- Needed: 500,000 a year of the part that spaces 21 tapered rollers in a wheel bearing and holds them when the outer ring is off.
- Datum: the inner ring's front face, on the axis.
- Rollers: axes at 13.35°, meeting 90 mm ahead of the datum. Small ends 94.3 mm from that apex, length 10.5 mm, diameter 5.43 mm growing to 6.04 mm.
- Inner ring: front rib 40 mm across, from 0 to 1.9 mm; rear rib 46 mm across, from 12.2 mm back. It goes in last, front rib first, and the rollers must tip outward to let it pass.
- Outer ring: 15° conical raceway from the same apex, from 0.9 to 14.4 mm.
- Nothing may reach more than 1.1 mm ahead of the datum.
- Motion: 560 r/min, carrying only the spacing forces.
- Hot grease, up to 100 °C beside a brake.

With only spacing forces to carry, soft sheet is enough: 1 mm DC01, blanked, drawn to a cone and pierced. Soft steel also lets the small end stay spread while rollers and ring go in, and then be closed in a die.

The wall's outside lies 1.85 mm above the roller axes. That leaves about 0.85 mm to the outer ring and puts the wall above the rollers' widest point. Pockets of 5.0 mm at the small end and 5.5 mm at the large end are therefore too narrow for a roller to fall out.

The bars' inner edges are pressed to slopes enclosing 45°, with 0.07 mm of play on each, so a roller lifts only 0.18 mm. The bars keep about 1.3 mm at their narrowest, more than the sheet's thickness, which suits punching.

The front turns inward as a flange with a 42 mm bore, 1 mm clear of the rib all round, where grease can enter. It reaches 0.85 mm ahead of the datum, or 1.0 mm with end play.

The model, in CadQuery:

```python
"""Cage."""

from math import cos, radians, sin, tan
import cadquery as cq

APEX = 90  # ahead of the cone's small face
CUP_ANGLE = 15
CONE_ANGLE = 11.7
AXIS_ANGLE = (CUP_ANGLE + CONE_ANGLE) / 2
TAPER = (CUP_ANGLE - CONE_ANGLE) / 2
ROLLERS = 21
ROLLER_START = 94.3  # from the apex to the small end
ROLLER_LENGTH = 10.5
SHEET = 1
CAGE_RISE = 1.85  # the wall's outside, above the rollers' axes
CAGE_FRONT, CAGE_BACK = -0.85, 13.6  # with its end play it stays within 2 of the cup's thick face
CAGE_BEND = 1.7
FLANGE_BORE = 42
POCKET_SMALL, POCKET_LARGE = 5, 5.5
POCKET_CORNER = 0.2
END_PLAY = 0.15
WINDOW_ANGLE = 45  # between the two slopes of a pocket
SIDE_PLAY = 0.07  # from the roller to each slope


def ray(angle, along, out=0):
    """(r, z) of the point so far along a line from the apex, and so far outside it."""
    a = radians(angle)
    return along * sin(a) + out * cos(a), along * cos(a) - out * sin(a) - APEX


def roller_radius(z):
    return (ROLLER_START + z) * tan(radians(TAPER))


def slope_width(z, height):
    """Half the room between a pocket's slopes, so far along the roller and above its axis."""
    half = radians(WINDOW_ANGLE / 2)
    return (roller_radius(z) + SIDE_PLAY) / cos(half) - height * tan(half)


def seats():
    """The rollers' places: z runs along a roller from its small end, x points outward."""
    r, z = ray(AXIS_ANGLE, ROLLER_START)
    first = cq.Location((r, 0, z), (0, 1, 0), AXIS_ANGLE)
    return [cq.Location((0, 0, 0), (0, 0, 1), 360 * k / ROLLERS) * first for k in range(ROLLERS)]


def cage_side(depth):
    """The cage's bend and rim as (r, z), so deep under its outer skin."""
    start_r, start_z = ray(AXIS_ANGLE, ROLLER_START, CAGE_RISE - depth)
    return [(start_r + (z - start_z) * tan(radians(AXIS_ANGLE)), z) for z in (CAGE_FRONT + depth, CAGE_BACK)]


def window():
    """A pocket's corners as (across, along)."""
    ends = [(POCKET_SMALL / 2, POCKET_START), (POCKET_LARGE / 2, POCKET_END)]
    return ends + [(-half, z) for half, z in reversed(ends)]


POCKET_START, POCKET_END = -END_PLAY, ROLLER_LENGTH + END_PLAY


def cage_dish():
    (outer_bend, outer_rim), (inner_bend, inner_rim) = cage_side(0), cage_side(SHEET)
    bore = FLANGE_BORE / 2
    front = (bore, CAGE_FRONT)
    section = (
        cq.Sketch()
        .polygon([front, outer_bend, outer_rim, inner_rim, inner_bend, (bore, CAGE_FRONT + SHEET), front])
        .vertices(cq.selectors.NearestToPointSelector((*outer_bend, 0)))
        .fillet(CAGE_BEND)
        .reset()
        .vertices(cq.selectors.NearestToPointSelector((*inner_bend, 0)))
        .fillet(CAGE_BEND - SHEET)
        .reset()
    )
    return cq.Workplane("XZ").placeSketch(section).revolve(360, (0, 0, 0), (0, 1, 0))


def slope_section(z):
    foot, top = slope_width(z, 0), slope_width(z, CAGE_RISE)
    points = [(0, -foot, z), (CAGE_RISE, -top, z), (CAGE_RISE, top, z), (0, foot, z)]
    return cq.Wire.makePolygon([cq.Vector(*point) for point in points], close=True)


pocket = (
    cq.Workplane("YZ")
    .polyline(window())
    .close()
    .extrude(CAGE_RISE + SHEET)
    .edges("|X")
    .fillet(POCKET_CORNER)
)

# the bars' inner edges, which guide the roller and keep it in
slopes = cq.Solid.makeLoft([slope_section(z) for z in (POCKET_START, POCKET_END)], True)

cage = cage_dish()
for seat in seats():
    cage = cage.cut(pocket.val().moved(seat)).cut(slopes.moved(seat))

result = cage
```
